- Job: the bottom of a desktop pan-tilt camera mount. It carries a computer and everything above it, and joins the mount to a desk, a tripod or a rover.
- Datum: pan axis at x = y = 0, x forward.
- Computer spacers: four, M2.5, 4.6 mm across flats, standing on top at (±29, ±24.5).
- Feet: four soft pads, 7.5 mm across, under the plate at (±37, ±38), each with a 3.1 mm neck.
- Tripod socket: a steel bush at (−13, 0). Its knurled shank is 9.08 mm across and its 14 mm head lies on top.
- Other carriers: M2.5 screws at (±5, ±15.5), with 2 mm of adjustment in x.
- Load: 0.64 kg in use; a 30 N sideways knock 205 mm up when bolted to a rover at the spacers. Tripods clamp with a platform about 40 mm across.
- Footprint: within 110 x 95 mm. Dry rooms.
- Number: 2,000 a year.

A flat plate does this job, so it is laser cut from 1.5 mm 5052-H32, tumbled and anodised. No die is needed.

The outline is 88.8 x 85 mm. Four lobes reach out to the feet and cover their pads fully; the sheet between them is cut away to save mass. The feet's holes are 3.2 mm for the 3.1 mm necks, and the spacers' screws have 2.7 mm holes. Slots of 5 x 2.7 mm give the other carriers' screws 2.5 mm of adjustment.

The tripod bush needs a true hole, so that one is drilled and reamed to 9 mm. The knurl then bites by 0.08 mm on diameter.

On a rover the spacers clamp the plate at four points and it bends little. On a tripod all load passes through the middle, and I estimate that the inside corners begin to yield at about 20 N on the camera head. That is the price of thin sheet, and it has to be tested.

The model, in build123d:

```python
"""Base plate."""

from build123d import *

SHEET = 1.5
CLEAR_M25 = 2.7


def corners(x, y):
    return [(sx * x, sy * y) for sx, sy in ((1, 1), (-1, 1), (-1, -1), (1, -1))]


STACK_X, STACK_Y = 29, 24.5  # Raspberry Pi mounting holes, 58 x 49
STACK = corners(STACK_X, STACK_Y)
FEET = corners(37, 38)
FOOT_HOLE = 3.2
BASE_QUARTER = [(0, 20.5), (13.5, 20.5), (13.5, 18, 0.8), (16.5, 18, 0.8), (16.5, 20.5), (26.5, 20.5, 0.8), (26.5, 37, 2), (32, 42.5, 3), (41.7, 42.5, 4.5),
                (41.7, 32, 3), (44.4, 29, 3), (44.4, 24, 0.5), (41, 24, 1.2), (41, 21.4, 1.2), (44.4, 21.4, 0.5), (44.4, 17, 3), (40, 12.6, 3), (27.5, 12.6, 1.2),
                (27.5, 10, 1.2), (32.5, 10, 1.2), (32.5, 1.5, 1.2), (28, 1.5, 1.4), (28, 0)]
TRIPOD_X, TRIPOD_HOLE = -13, 9
BASE_SLOTS, BASE_SLOT = corners(5, 15.5), (5, 2.7)  # for other carriers


def outline(points):
    """A face through corners (u, v), or (u, v, radius) where they are rounded."""
    with BuildSketch() as face:
        Polygon(*[p[:2] for p in points], align=None)
        for u, v, radius in (p for p in points if len(p) > 2):
            fillet(face.vertices().sort_by_distance((u, v, 0))[0], radius)
    return face.sketch


def mirrored(half, su, sv):
    """A run of corners that ends on a line of symmetry, and its image on the way back."""
    return half[:-1] + [(su * p[0], sv * p[1], *p[2:]) for p in half[-2::-1]]


def both_halves(half, su=1, sv=-1):
    return outline(mirrored(half, su, sv)[1:-1])


def four_quarters(quarter):
    return both_halves(mirrored(quarter, 1, -1), -1, 1)


def base_plate_face():
    with BuildSketch() as face:
        add(four_quarters(BASE_QUARTER))
        with Locations(*STACK):
            Circle(CLEAR_M25 / 2, mode=Mode.SUBTRACT)
        with Locations(*FEET):
            Circle(FOOT_HOLE / 2, mode=Mode.SUBTRACT)
        with Locations(*BASE_SLOTS):
            SlotOverall(*BASE_SLOT, mode=Mode.SUBTRACT)
    return face.sketch


with BuildPart() as plate:
    extrude(base_plate_face(), SHEET)
    with Locations((TRIPOD_X, 0)):
        Hole(TRIPOD_HOLE / 2)

result = plate.part
```
